A pool robot sucks dirt in through a duct in its belly, and a soft lip in the duct scrapes the floor. You design the rigid carrier for that lip. Heights are from the pool floor, with the lip resting on it. The lip is 104 mm long and 1.4 mm thick, reaches from 0 to 13.5 mm, and will be moulded onto one face of your part. The carrier must follow the floor freely, 2 mm up and 5 mm down, with nothing but its own weight to press it. The duct's roof is at 24.8 mm. Through it go two guide holes, 96.2 mm between centres, which taper from 3.7 x 4.8 mm to 3.35 x 4.45 mm at their top ends, 38 mm up. They lie 0.7 mm off the duct's middle line, on the side away from the lip. The duct is 24 mm wide, 10 mm at its ends, and 9 mm on each side must stay open in the middle for leaves. The pump draws some 0.37 litres a second up through the duct. It is fitted from below without tools. 100,000 a year.

Weight is the only spring, so the material must sink. Acetal does, where polypropylene would float. I injection mould the part lying flat.

The bar is 103 mm long, 7 mm high and 2.4 mm thick. With the lip on it that makes 3.8 mm, and leaves 10 mm on each side, or 9 mm at the heads of the lip's keys. Four 3 mm holes let the lip's material run through and key itself.

Two posts, 2.2 x 4 mm, slide in the guide holes. Each ends in a barb that stands out 0.8 mm. The post bends inward as the barb is pushed through, and the hole leaves about 1 mm on that side for it. The barb's underside is at 43 mm, so it lands on the guide's top after a 5 mm drop. Lower down the post widens to 4.7 mm, up to a shoulder at 22.8 mm, which meets the duct's roof after a 2 mm rise.

In acetal alone the bar would be too light. Its 2.4 cm³ would weigh only 1 g under water, or 0.01 N, and the soft lip, about as dense as water, adds next to nothing. The stream passes the bar at some 0.22 m/s and pushes up on its 82 x 3.8 mm in the middle of the duct with about 0.0075 N, so the lip couldn't be relied on to stay on the floor. That is why a strip of stainless steel 316, 103 x 6.5 x 1 mm with the same four holes, takes the place of 1 mm of the bar's thickness, on the face away from the lip and below the posts. It is stamped and deburred, its lower corners rounded like the bar's, and laid in its seat before the lip is moulded on. The heads of the lip's keys hold it, and the gaps stay as they are. It adds 4.2 g under water, which makes 0.05 N in all, some seven times the stream's push.

The seat leaves 4.7 x 1.4 mm of acetal at the root of each post. If the lip's edge catches on something, the robot's thrust of about 2 N bends each root with 13.5 N mm. That makes 9 MPa, where acetal yields at some 65 MPa. The model is the acetal moulding, 1.8 cm³ with the seat cut; the strip is a piece of its own.

The model, in FreeCAD:

```python
"""Scraper bar. The scraper's bar, lying in x and y as it is moulded, with two barbed posts.

y is the height above the pool floor; the lip goes on the bar's +z face, and a steel strip in the seat on its -z face."""

import FreeCAD as App
import Part
from FreeCAD import Vector

DUCT_WALL = 2.2
DUCT_Z = 27
SCRAPER_L, POST_AT, POST_T, POST_W, SOCKET_Z = 104, 48.5, 2.2, 4, DUCT_Z + 11
BAR_T, BAR_Z = 2.4, (7, 14)
BLADE_Z = (0, 13.5)
SCRAPER_DROP, SCRAPER_RISE = 5, 2  # it slides on its posts and lies on the floor by its own weight; off the floor it hangs below the wheels
POST_ROOT = DUCT_Z - DUCT_WALL - SCRAPER_RISE
BLADE_KEYS, KEY_PITCH, KEY_D = 4, 30, 3
STRIP_H, STRIP_T = 6.5, 1  # stainless steel 316, as long as the bar and with its holes: the weight that keeps the lip on the floor


def blade_keys():
    return [(KEY_PITCH * (k - (BLADE_KEYS - 1) / 2), (BAR_Z[0] + BLADE_Z[1]) / 2) for k in range(BLADE_KEYS)]


inner, outer, barb = POST_AT - POST_T / 2, POST_AT + POST_T / 2, SOCKET_Z + SCRAPER_DROP
post = [(inner - 2.5, BAR_Z[1] - 0.5), (outer, BAR_Z[1] - 0.5), (outer, barb), (outer + 0.8, barb), (outer + 0.8, barb + 1),
        (outer - 0.6, barb + 4), (inner, barb + 4), (inner, POST_ROOT), (inner - 2.5, POST_ROOT)]
profile = Part.makePolygon([Vector(x, y, -POST_W / 2) for x, y in post + post[:1]])
right_post = Part.Face(profile).extrude(Vector(0, 0, POST_W))
left_post = right_post.mirror(Vector(0, 0, 0), Vector(1, 0, 0))

bar = Part.makeBox(SCRAPER_L - 1, BAR_Z[1] - BAR_Z[0], BAR_T, Vector(-(SCRAPER_L - 1) / 2, BAR_Z[0], -BAR_T / 2))
bar = bar.makeFillet(1, [e for e in bar.Edges if e.BoundBox.ZLength > BAR_T / 2])
for x, y in blade_keys():
    bar = bar.cut(Part.makeCylinder(KEY_D / 2, BAR_T + 2, Vector(x, y, -BAR_T / 2 - 1)))
bar = bar.multiFuse([right_post, left_post]).removeSplitter()

# the strip's seat, open below and at both ends; it stops under the posts
seat = Part.makeBox(SCRAPER_L, BAR_Z[1], BAR_T,
                    Vector(-SCRAPER_L / 2, BAR_Z[0] + STRIP_H - BAR_Z[1], STRIP_T - BAR_T / 2 - BAR_T))
bar = bar.cut(seat).removeSplitter()

result = bar
Part.show(result)
```
